- Rear lid of a control box on a driverless truck; keeps dust and splashes off the electronics.
- The box is 676 × 348 mm outside, of 1.9 mm sheet, with a straight rim all round. The rim is the datum.
- Four posts with M6 threads stand at ±312 × ±138 mm from the middle and end 12.1 mm beyond the rim.
- The seal is a foam strip 12 mm wide and 16 mm thick, glued into the lid. It seals on the rim and should be squeezed by about a quarter.
- A technician opens it with a hand tool.
- Free room: 20 mm round the box and 60 mm behind its rim.
- 100 a year.

The posts, not the technician's hand, should set the squeeze on the seal. The lid's inner face seats on them 12.1 mm from the rim, so the 16 mm foam is pressed by 3.9 mm, a quarter, however hard the screws are turned.

The lid is a shallow pan, 682 × 354 × 44 mm, of 1.9 mm DC01. It overlaps the box by 30 mm with about 1 mm of play on each side. Splashes run off outside the joint, and the flanges keep a wide, thin panel flat against the foam.

At this volume a drawn pan would not pay for its tool. I laser cut a blank and fold four flanges. These lap at the corners, which are welded shut and ground before painting, so that no water gets in behind the seal. Four 6.6 mm holes take the M6 screws.

The model, in CadQuery:

```python
"""Box lid."""

import cadquery as cq

T2 = 1.9
CLEAR = {3: 3.4, 4: 4.5, 5: 5.5, 6: 6.6, 8: 9, 10: 11, 12: 13.5, 16: 17.5, 20: 22}  # clearance hole for each screw
BOX_W = 676
BOX_H = 348
BOX_SEAM = 331
BOX_REAR = 375
LID_OVER = 3
POSTS = [(a, b) for a in (-312, 312) for b in (-138, 138)]


def fold(plane, half, corner, depth, span, flange, t, radius):
    """A sheet with both ends folded up; span and flange are half the widths of its bottom and of its flanges.
    radius is the inside one."""
    r = radius + t
    return (
        cq.Workplane(plane)
        .moveTo(-half, corner)
        .lineTo(-half, r)
        .tangentArcPoint((-half + r, 0), relative=False)
        .lineTo(half - r, 0)
        .tangentArcPoint((half, r), relative=False)
        .lineTo(half, corner)
        .lineTo(half - t, corner)
        .lineTo(half - t, r)
        .tangentArcPoint((half - r, t), relative=False)
        .lineTo(-half + r, t)
        .tangentArcPoint((-half + t, r), relative=False)
        .lineTo(-half + t, corner)
        .close()
        .extrude(span, both=True)
        .union(
            cq.Workplane(plane)
            .pushPoints([(side * (half - t / 2), (corner + depth) / 2) for side in (-1, 1)])
            .rect(t, depth - corner)
            .extrude(flange, both=True)
        )
    )


def tray(depth, over=0):
    """A pan with its bottom on y = 0 and four flanges toward +y; they lap at the corners, which are welded shut and ground."""
    w, h, corner = BOX_W / 2 + over, BOX_H / 2 + over, 2 + T2 + 1
    ends = fold("XY", w, corner, depth, h - corner, h - T2 - 0.2, T2, 2)
    sides = fold("ZY", h, corner, depth, w - corner, w, T2, 2)
    return ends.union(sides)


holes = cq.Workplane("XZ").pushPoints(POSTS).circle(CLEAR[6] / 2).extrude(5, both=True)

result = tray(BOX_REAR - BOX_SEAM, LID_OVER).cut(holes)
```
